Please design the visible frame round the tank opening of a household washing station. It carries three touch keys in front and the lid's hinge behind. Datum: floor z 0, centre plane x 0, y rearward; mm.

The skins around it end at z 414 and leave x ±187.2, y -62.2 to 224.2, corners 62 front and 52 rear. The tank tub's opening is x ±160, y 0 to 200, corners 30; its upstand is 2 thick, to z 421.7. Its flange is z 404.4 and reaches back to y 222.7, with screw bosses, 6.2 across, to z 422 at (±167,58), (±167,160) and (0/±100,203.4). The skins' screws at (±181,36), (±181,140) and (±70,217) stand on it to z 409.4, in ears 12 wide.

Soft touch electrodes, 12 square, press up to about z 411 at (0/±41,-41), with a lamp 9 behind each, whose clear pin, 1.6 across, is glued into the frame from below. Shut, the lid rests at z 425 on ribs, with 3.5 of height for screw heads between them. It weighs about 0.3 kg and turns 97 degrees about y 212.2, z 418.7, on six eyes at x ±25, ±75, ±125, 9.6 wide at the lid and 9.35 at the pin, with 3 x 20 pins. People will push the open lid against its stop, which is the frame's rear border at about y 222. Yearly need: 100,000.

Polycarbonate suits a part that is both a visible frame and a hinge that people overload. It is moulded, and the hinge holes are drilled in line afterwards, which saves side actions across six knuckles.

The flat border is 2.8 mm thick and lies 0.2 mm below the skins' edge. A collar rises to z 425 over the tub's upstand, and seven screws go through its top into the tub.

Each lid eye sits between two cheeks, 4.5 mm thick and 10 mm apart at the foot. Draft makes that 10.1 mm at the pin, so the eye has nearly 0.4 mm of play on each side. The cheeks' 3.2 mm holes let the 3 mm pins turn. Webs tie the cheeks to the collar. Under the rear edge eight small ribs reach down to the tub's flange, so that a push on the open lid goes into the tub and does not bend the border.

Three shallow dishes, 22 mm wide and 0.5 mm deep, let a finger find the keys. A 1.65 mm hole behind each shows its lamp.

The model, in CadQuery:

```python
"""Top rim."""

import math
from itertools import product as pairs
import cadquery as cq

SIDES = (1, -1)  # +x and -x
DRAFT = 0.6
WALL = 3.0  # the collar's wall
COVE = WALL / 2
SEAM = 0.2
BOSS = 6.2
CLEAR = 3.2
HALF, FRONT, BACK, TOP = 193, -68, 230, 414
FRONT_R, BACK_R = 68, 58
LIP = 5.8  # the skins turn in by this much
COLLAR = (177, -15, 209, 36)  # half width, front, back, corner
COLLAR_TOP = 425
TOUCH_Y, TOUCH_X, TOUCH_D = -41, (-41, 0, 41), 22
WELL = (160, 0, 200, 30)
FLANGE = 404.4
RIM_SCREWS = [(s * 167, y) for s in SIDES for y in (58, 160)] + [(x, 203.4) for x in (-100, 0, 100)]
RIM_PROPS = (-125, -88, -50, -17, 17, 50, 88, 125)
LAMPS_Y = 9  # behind the middle of each key
HINGE_X = range(-125, 126, 50)
HINGE_Y = 212.2
HINGE_Z = 418.7
CHEEK = 4.5
CHEEK_X = 7.25
FREE = 3.2


def tan(degrees):
    return math.tan(math.radians(degrees))


def polar(r, degrees, about=(0, 0)):
    return about[0] + r * math.cos(math.radians(degrees)), about[1] + r * math.sin(math.radians(degrees))


def level(z, y=0.0):
    return cq.Workplane("XY", origin=(0, y, z))


def plan(size, z, inset=0.0):
    """A rounded rectangle about the y axis: half width, front, back, corner."""
    half, front, back, r = size
    sketch = cq.Sketch().rect(2 * (half - inset), back - front - 2 * inset).vertices().fillet(r - inset)
    return level(z, (front + back) / 2).placeSketch(sketch)


def tower(inset, z, height):
    return (
        level(z, (FRONT + BACK) / 2)
        .box(2 * (HALF - inset), BACK - FRONT - 2 * inset, height, centered=(True, True, False))
        .edges("|Z and <Y")
        .fillet(FRONT_R - inset)
        .edges("|Z and >Y")
        .fillet(BACK_R - inset)
    )


def hinge_fin(width, root, r=2.9):
    """A fin with a round end about the lid's hinge."""
    axis = (HINGE_Y, HINGE_Z)
    foot = r / math.cos(math.radians(1)) + (HINGE_Z - root) * tan(1)
    fin = (
        cq.Workplane("YZ")
        .moveTo(HINGE_Y + foot, root)
        .lineTo(*polar(r, 1, axis))
        .threePointArc(polar(r, 90, axis), polar(r, 179, axis))
        .lineTo(HINGE_Y - foot, root)
        .close()
        .extrude(width, both=True)
    )
    return fin.intersect(level(root, 215).rect(width, 30).extrude(HINGE_Z + 4 - root, taper=DRAFT))


rim = tower(LIP + SEAM, TOP - WALL, WALL - 0.2)
rim = rim.union(plan(COLLAR, TOP - 1).extrude(COLLAR_TOP - TOP + 1, taper=1))
rim = rim.faces(">Z").edges().chamfer(0.8)
rim = rim.cut(plan(COLLAR, TOP - WALL, WALL).extrude(COLLAR_TOP - TOP, taper=1))

# the collar's foot and the inside of its top
rim = rim.edges(
    cq.selectors.BoxSelector(
        (-HALF + 13, COLLAR[1] - 3, TOP - 0.3),
        (HALF - 13, COLLAR[2] + 3, COLLAR_TOP - WALL + 0.1),
        boundingbox=True,
    )
).fillet(COVE)

rim = rim.cut(plan(WELL, COLLAR_TOP - WALL).extrude(WALL))
rim = rim.cut(level(COLLAR_TOP - WALL).pushPoints(RIM_SCREWS).circle(CLEAR / 2).extrude(WALL))
rim = rim.cut(
    level(TOP - WALL).pushPoints(RIM_SCREWS[4:]).circle((BOSS + 1) / 2).extrude(COLLAR_TOP - TOP, taper=DRAFT)
)

# carry the open lid's stop down to the tub's flange
rim = rim.union(
    level(TOP - WALL, (COLLAR[2] + 1 + 222) / 2)
    .pushPoints([(x, 0) for x in RIM_PROPS])
    .rect(1.8, 222 - COLLAR[2] - 1)
    .extrude(FLANGE - (TOP - WALL), taper=DRAFT)
)

for x in TOUCH_X:
    rim = rim.cut(
        cq.Solid.makeCone(
            TOUCH_D / 2,
            TOUCH_D / 2 - 0.5 * tan(60),
            0.5,
            cq.Vector(x, TOUCH_Y, TOP - 0.2),
            cq.Vector(0, 0, -1),
        )
    )
rim = rim.cut(
    level(TOP - WALL).pushPoints([(x, TOUCH_Y + LAMPS_Y) for x in TOUCH_X]).circle(1.65 / 2).extrude(WALL)
)

cheeks = [x + s * CHEEK_X for x, s in pairs(HINGE_X, SIDES)]
fin = hinge_fin(CHEEK, TOP - 1)
for x in cheeks:
    rim = rim.union(fin.translate((x, 0, 0)))

# webs that tie them to the collar
rim = rim.union(
    level(TOP - 1, COLLAR[2])
    .pushPoints([(x, 0) for x in cheeks])
    .rect(CHEEK - 0.6, 3)
    .extrude(HINGE_Z + 2 - (TOP - 1), taper=DRAFT)
)
rim = rim.cut(cq.Workplane("YZ").center(HINGE_Y, HINGE_Z).circle(FREE / 2).extrude(HALF, both=True))

result = rim
```
